Job: carry the fixed end stop of a robot's turning axis on its cast-iron base. 500 a year.

Heights are from the floor face, radii from the turning axis. The stop itself is a Ø12 steel pin, 43 long, standing upright at radius 172 with its top at 208. A matching pin on the turret sweeps round at the same radius and reaches down to 185, so the block must stay below that. The connector box lies underneath, with its top at 127.

The base offers an upright slot, 30.1 wide and 8 deep, with its floor at radius 160 and solid iron 15 mm deep behind it. The drive can push with 940 N m at its peak, from either side. That is 5.5 kN on the pin, at about height 196. The pin gets bent in a bad crash and has to be renewable.

The blow comes sideways, so the slot should take it, and not the screws. A 30 mm square bar fits the 30.1 slot directly. Bright C45 bar needs only sawing to 53 mm, drilling and reaming. Over that height and the 8 mm depth, 5,500 / (53 × 8) = 13 MPa bears on the flank. The push acts 39.5 mm above the block's middle, which adds 6 × 5,500 × 39.5 / (53² × 8) = 58 MPa at the top; iron and steel stand both.

The block stands from 130 to 183, 3 mm above the connector box and 2 mm under the sweeping pin. The pin's hole is reamed 0.03 under 12 mm and 18 deep, which leaves 25 mm standing out.

Two M8 screws, one above the other at heights 140 and 156, hold the block against the slot's floor. Their heads sink into 8 mm counterbores. Both lie below the pin's hole, and taking them out frees block and pin together, so a bent pin can be pulled out of its blind hole on the bench.

The model, in CadQuery:

```python
"""Stop block."""

import math
import cadquery as cq

SHORT_STOP = (12, 43)
STOP_OUT = 25
STOP_PRESS = 0.03
STOP_RADIUS = 172
STOP_FACE = -160
STOP_HALF = 15
STOP_SCREWS = [(0, 140), (0, 156)]
STOP_BLOCK = (STOP_FACE - 2 * STOP_HALF, -STOP_HALF, 130), (STOP_FACE, STOP_HALF, 183)

# M8 screws: clearance, counterbore and its depth
clearance, counterbore, sink = 9, 14.5, 8

# a reamed hole is drilled 0.2 mm under size and 1 mm deeper
r = (SHORT_STOP[0] - STOP_PRESS) / 2
core = round(2 * r - 0.2, 1) / 2
depth = SHORT_STOP[1] - STOP_OUT
drill_depth = depth + 1

low, high = STOP_BLOCK

blank = (
    cq.Workplane("XY", origin=low)
    .box(high[0] - low[0], high[1] - low[1], high[2] - low[2], centered=False)
)

# screw holes
block = (
    blank.faces("<X").workplane(origin=(0, 0, 0))
    .pushPoints(STOP_SCREWS)
    .cboreHole(clearance, counterbore, sink)
)

# stop hole
stop_hole = (
    cq.Workplane("XZ", origin=(-STOP_RADIUS, 0, high[2]))
    .polyline([
        (0, 0), (r, 0), (r, -depth), (core, -depth), (core, -drill_depth),
        (0, -drill_depth - core * math.tan(math.radians(20))),
    ])
    .close()
    .revolve(360, (0, 0), (0, 1))
)

result = block.cut(stop_hole)
```
